A tracked vehicle's wheel turns on this shaft, while a second shaft of 45 mm swings inside it. Stations are from the inboard end.

- M65 x 2 locknuts at 2 to 16 and 347 to 361 mm
- chain wheel, bore 65, at 16 to 82, on a key 18 x 7 x 56
- ball bearings 65 x 100 x 18 at 82 to 100 and 185 to 203; their inner rings turn under load
- spacer tube between the inner rings, 72 mm outside and 65.4 mm inside, at 100 to 185
- seal running on 75 mm at 205 to 215
- wheel spool, bore 65, at 230 to 347, on a key 18 x 7 x 90
- for the inner shaft: a needle bearing 45 x 55 x 20 at each end, and outboard a seal 45 x 55 x 7 outside it
- torque 360 N m at peak; radial loads 3.5 kN at 220, 2 kN at 373 (from the arm, beyond the end) and 5.3 kN of chain pull at 47
- wet and gritty; 120 a year

Two shafts share one axis, so the wall between them is thin and the steel has to be good: 42CrMo4, turned from thick tube and blackened.

It is 363 mm long. The bearing seats are 65.012 mm (k6), a press fit, because rings that turn under load would creep on a loose seat. A 75 mm collar at 203 to 230 stops the outer bearing and the spool, and its surface is the seal's track.

Between the bearings the shaft is relieved to 59 mm, with 3 mm fillets, which keeps the press seats short. Over the 50 mm bore, 360 N m gives 18 MPa of shear there. Bending is under 449,000 / 9,760 = 46 MPa.

Keyways are 4.8 mm deep and leave 2.7 mm above the bore. Above a 54.96 mm needle seat they would leave 0.2 mm. They therefore stop 3 mm and 6 mm short of those seats.

CAD program (build123d, mm):

```python
"""Hollow shaft."""

import math
from build123d import *

TUB_X = 308
WALL = 5
INSIDE_X = TUB_X - WALL
BOSS = 6
BIG_BEARING = (65, 100, 18)
NEEDLE, BIG_SEAL, SMALL_SEAL = (45, 55, 20), (75, 100, 10), (45, 55, 7)
NEEDLE_SEAT = NEEDLE[1] - 0.04
HOLLOW_SEAT = BIG_BEARING[0] + 0.012  # k6: the inner rings turn under the load, and are pressed on; with both rings tight the 6013 has C3 clearance
HOUSING_FLANGE = 15
HOUSING_AT = INSIDE_X - BOSS - HOUSING_FLANGE
OUTER_BEARING_AT = 385
HOLLOW_AT = 200
HOLLOW_END = 563
HOLLOW_BORE = 50
HOLLOW_WAIST = 59
HOLLOW_LAND = 4
COLLAR_AT = OUTER_BEARING_AT + BIG_BEARING[2]
SPOOL_AT = 430
KEY_WIDE, KEY_HIGH, KEY_SUNK = 18, 7, 4.8  # DIN 6885-3
SPROCKET_KEY, WHEEL_KEY = (251, 56), (485, 90)  # middle of the key, from the vehicle's middle plane (the shaft's inboard end is at 200), and length
NECK_FILLET = 3


def chamfered(steps):
    """A lathe contour: (diameter, z) or (diameter, z, chamfer), from one end face to the other."""
    points = []
    for k, (d, z, *c) in enumerate(steps):
        if not c:
            points.append((d, z))
            continue
        for other in (k - 1, k + 1):
            if 0 <= other < len(steps):
                run = math.hypot((steps[other][0] - d) / 2, steps[other][1] - z)
                points.append((d + (steps[other][0] - d) * abs(c[0]) / run, z + (steps[other][1] - z) * abs(c[0]) / run))
            else:
                points.append((d - 2 * c[0], z))  # on an end face; a bore's mouth has a negative chamfer
    return points


def half_section(outside, inside=None):
    """What is revolved about Z."""
    inside = chamfered(inside) if inside else [(0, outside[0][1]), (0, outside[-1][1])]
    with BuildSketch(Plane.XZ) as sketch:
        with BuildLine():
            Polyline(*[(d / 2, z) for d, z in chamfered(outside) + inside[::-1]], close=True)
        make_face()
    return sketch.sketch


def waist(d, start, end):
    """A thinner stretch of a lathe contour, with 45 degree flanks from the (diameter, z) at each end."""
    return [start, (d, start[1] + (start[0] - d) / 2), (d, end[1] - (end[0] - d) / 2), end]


HOLLOW_LENGTH = HOLLOW_END - HOLLOW_AT
OUTER_SEAT = NEEDLE[2] + SMALL_SEAL[2]
HOLLOW_RELIEF = waist(HOLLOW_WAIST, (HOLLOW_SEAT, HOUSING_AT + BIG_BEARING[2] + HOLLOW_LAND - HOLLOW_AT), (HOLLOW_SEAT, OUTER_BEARING_AT - HOLLOW_LAND - HOLLOW_AT))
HOLLOW_LEAD = [(BIG_BEARING[0], HOUSING_AT - HOLLOW_LAND - HOLLOW_AT), (HOLLOW_SEAT, HOUSING_AT - HOLLOW_AT)]
HOLLOW_SHAFT = ([(BIG_BEARING[0], 0, 1.5), *HOLLOW_LEAD, *HOLLOW_RELIEF, (HOLLOW_SEAT, COLLAR_AT - HOLLOW_AT), (BIG_SEAL[0], COLLAR_AT - HOLLOW_AT, 1), (BIG_SEAL[0], SPOOL_AT - HOLLOW_AT, 1),
                 (BIG_BEARING[0], SPOOL_AT - HOLLOW_AT), (BIG_BEARING[0], HOLLOW_LENGTH, 1.5)],
                [(NEEDLE_SEAT, 0, -0.5), (NEEDLE_SEAT, NEEDLE[2]), (HOLLOW_BORE, NEEDLE[2]), (HOLLOW_BORE, HOLLOW_LENGTH - OUTER_SEAT), (NEEDLE_SEAT, HOLLOW_LENGTH - OUTER_SEAT), (NEEDLE_SEAT, HOLLOW_LENGTH, -0.5)])


def rounds(shaft, d):
    return [edge for edge in shaft.edges().filter_by(GeomType.CIRCLE) if math.isclose(edge.radius, d / 2)]


def key_seats(stations, length, wide, floor):
    """Closed keyways on the +X side of a shaft."""
    with BuildSketch(Plane.YZ.offset(floor)) as seats:
        with Locations(*[(0, z) for z in stations]):
            SlotOverall(length, wide, rotation=90)
    return seats.sketch


with BuildPart() as shaft:
    revolve(half_section(*HOLLOW_SHAFT), Axis.Z)
    fillet(rounds(shaft, HOLLOW_WAIST), NECK_FILLET)
    for at, length in (SPROCKET_KEY, WHEEL_KEY):
        extrude(key_seats([at - HOLLOW_AT], length, KEY_WIDE, BIG_BEARING[0] / 2 - KEY_SUNK), KEY_HIGH, mode=Mode.SUBTRACT)

result = shaft.part
```
